Holds the free end of a ball screw in a linear slide. The screw must be able to grow by 0.1 mm when warm, and a fitter must be able to pull the support out endways with the slide on its bed.
- Body: a groove 35 wide, floor 28 below the screw's axis, 31 long and open at the slide's end.
- End plate: flat, flush with the groove's end. Two M4 screws come through it, 10 each side of the middle and 19 below the axis.
- Bearing: 10 x 26 x 8, fixed on the screw by a light press fit and a circlip on its outer side; its outer face stands 4 mm inside the end plate.
- Guide blocks pass on both sides, 38 apart, and a deck passes 23 above the axis.
- A stop pad on the inner face, with two M3 on the vertical, 30 apart, is struck with up to 5.5 kN.
- 1,200 pieces a year.

The passing blocks and deck leave a narrow space, and a 26 mm bearing has to fit in it. The support is 33 wide, which leaves 3.5 mm beside the bore and 2.5 mm to each block. With walls that thin I use C45, milled from flat bar and blackened, with the bearing's seat and the foot cut in one set-up.

The foot is 34.9 wide in the 35 groove, and its leading edges are chamfered, so it slides in by hand. The two M4 threads face the end plate, where they can be reached from outside.

The seat is 26.02 in diameter and 14 deep for an 8 mm bearing. The outer ring can slide, with 2 mm free on the inner side and 4 mm toward the end plate, so a warm screw is not pushed against anything.

In front of the seat stands a 10 mm wall with an 18 mm hole for the screw. It holds the pad's M3 threads and takes its knock. The block is 24 long and passes that force straight to the end plate.

The wall also stands behind the bearing, so the support catches on it after 2 mm and cannot leave the screw alone. To pull it out, the fitter takes off the end plate and the circlip, then draws support and bearing off together with a puller against the screw's end. A new bearing goes back in, because the old one's balls have carried the pull.

The part in FreeCAD (millimetres):

```python
"""Far support. x runs from the pad's face toward the end plate; z = 0 lies 5 below the groove's floor and 33 below the screw's axis."""

import math
import FreeCAD as App
import Part
from FreeCAD import Vector

AXIS_Z = 33  # height of the screw
BREAK = 0.5  # lead-in chamfer of the bearing's seat and of the leading edges
PITCH = {3: 0.5, 4: 0.7, 5: 0.8, 6: 1, 12: 1}  # metric threads
PAD_Z = 5  # the groove's floor
GUIDE_W = 35
FAR_L, FAR_W, FAR_TOP = 24, 33, 51
FAR_FOOT_W, FAR_FOOT_Z, FAR_WAIST_Z = GUIDE_W - 0.1, 14, 18  # its foot slides in the base's groove
FAR_SEAT = 26.02
FAR_WALL = 10
FAR_BORE = 18
FAR_SCREW_Y, FAR_SCREW_Z, FAR_TAP = 10, 14, 11.5  # two M4 through the end plate, in reach with the module on its bed
FAR_SCREWS = [(side * FAR_SCREW_Y, FAR_SCREW_Z) for side in (-1, 1)]
BUFFER_TAP = 7
FAR_BUFFER_PITCH = 30


def polar(diameter, angles):
    return [(diameter / 2 * math.cos(math.radians(a)), diameter / 2 * math.sin(math.radians(a))) for a in angles]


FAR_BUFFER_SCREWS = polar(FAR_BUFFER_PITCH, (90, 270))


def both(half):
    """Corners (u, v, radius) on the +u side, followed by their mirror images."""
    return [*half, *[(-u, v, r) for u, v, r in reversed(half)]]


def outline(corners):
    """A face through corners (u, v, radius)."""
    points = [Vector(0, u, v) for u, v, _ in corners]
    bends = []  # start, middle and end of each corner's arc
    for i, (_, _, radius) in enumerate(corners):
        corner = points[i]
        back = (points[i - 1] - corner).normalize()
        ahead = (points[(i + 1) % len(points)] - corner).normalize()
        half = back.getAngle(ahead) / 2
        inward = (back + ahead).normalize()
        reach = radius / math.tan(half)
        middle = corner + inward * (radius / math.sin(half) - radius)
        bends.append((corner + back * reach, middle, corner + ahead * reach))
    edges = []
    for i, (start, middle, end) in enumerate(bends):
        edges.append(Part.LineSegment(bends[i - 1][2], start).toShape())
        edges.append(Part.Arc(start, middle, end).toShape())
    return Part.Face(Part.Wire(edges))


def drilled_depth(d, depth):
    """Full depth of the tap drill under a blind thread."""
    return depth + 3 * PITCH[d]


def tapped(d, depth, point, way):
    """A blind thread from point into the part along way."""
    return [
        Part.makeCylinder(d / 2, depth, point, way),
        Part.makeCylinder((d - PITCH[d]) / 2, drilled_depth(d, depth), point, way),
    ]


def seat(d, depth, point, way):
    """A bore with its lead-in."""
    return [
        Part.makeCylinder(d / 2, depth, point, way),
        Part.makeCone(d / 2 + BREAK, d / 2, BREAK, point, way),
    ]


def far_section():
    return outline(both([(FAR_FOOT_W / 2, PAD_Z, 0.8), (FAR_FOOT_W / 2, FAR_FOOT_Z, 2), (FAR_W / 2, FAR_WAIST_Z, 10), (FAR_W / 2, FAR_TOP, 0.8)]))


support = far_section().extrude(Vector(FAR_L, 0, 0))
leading = [e for e in support.Edges if abs(e.CenterOfMass.x) < 1e-6]
support = support.makeChamfer(BREAK, leading)  # leads it into the groove

inward = Vector(-1, 0, 0)
outward = Vector(1, 0, 0)
for tool in seat(FAR_SEAT, FAR_L - FAR_WALL, Vector(FAR_L, 0, AXIS_Z), inward):  # bearing 6000
    support = support.cut(tool)
support = support.cut(Part.makeCylinder(FAR_BORE / 2, FAR_L + 2, Vector(-1, 0, AXIS_Z), outward))
for y, z in FAR_BUFFER_SCREWS:
    for tool in tapped(3, BUFFER_TAP, Vector(0, y, AXIS_Z + z), outward):
        support = support.cut(tool)
for y, z in FAR_SCREWS:
    for tool in tapped(4, FAR_TAP, Vector(FAR_L, y, z), inward):
        support = support.cut(tool)

result = support.removeSplitter()
Part.show(result)
```
